A 1:12 dollhouse bedside table needs its table top. It stands with its back to a wall in a heated room and should look traditional from the front and sides.

Datum: middle of the legs' rear plane, at the height of their upper ends.
- Four leg ends, 5.5 mm square, centred 21.25 mm to either side and 2.75 and 31.75 mm forward.
- Rails 2.5 mm thick run between the legs at the sides and back, level with the leg ends.
- The drawer front is 40 mm wide. Its face is 38 mm forward and its upper edge 0.5 mm below the datum. The top should cover it.
- The open drawer's rear edge bears up against the underside.
- Nothing may project behind the datum. Room: 55 mm wide, 40 mm forward, 2.5 to 4.5 mm high.
- Load: 2 N anywhere between the legs.
- 5,000 a year.

The underside has to be flat, both for the leg ends and for the drawer that bears on it, so the moulding goes into the upper edge. I make the top from maple, sawn with the grain along its width and then routed, drum-sanded and painted.

It measures 50 x 38 x 3.5 mm. That gives 1 mm of overhang at the sides and brings the front edge level with the drawer's face. Front and sides have a 2 mm quarter-round below a 0.5 mm step, which frames a flat field of 46 x 36 mm. A stock round-over cutter makes this edge. The lower edges are eased by 0.4 mm. The back stays square to sit against the wall.

Strength is no issue. If a strip only 10 mm wide carried 2 N in the middle of the 37 mm between the legs, it would see 18.5 / 20.4 = 0.9 MPa.

The part in CadQuery (millimetres):

```python
"""Top."""

import cadquery as cq

WIDTH = 50
DEPTH = 38
TOP_T, TOP_STEP, TOP_R, EASE_R = 3.5, 0.5, 2, 0.4
TO_FRONT = (True, False, False)

top = (
    cq.Workplane("XY", origin=(0, -DEPTH, 0))
    .box(WIDTH, DEPTH, TOP_T - TOP_STEP, centered=TO_FRONT)
    .edges(">Z and (not >Y)")
    .fillet(TOP_R)
    .edges("<Z and (not >Y)")
    .fillet(EASE_R)
)
step = cq.Workplane("XY", origin=(0, TOP_R - DEPTH, 0)).box(
    WIDTH - 2 * TOP_R, DEPTH - TOP_R, TOP_T, centered=TO_FRONT
)

result = top.union(step)
```
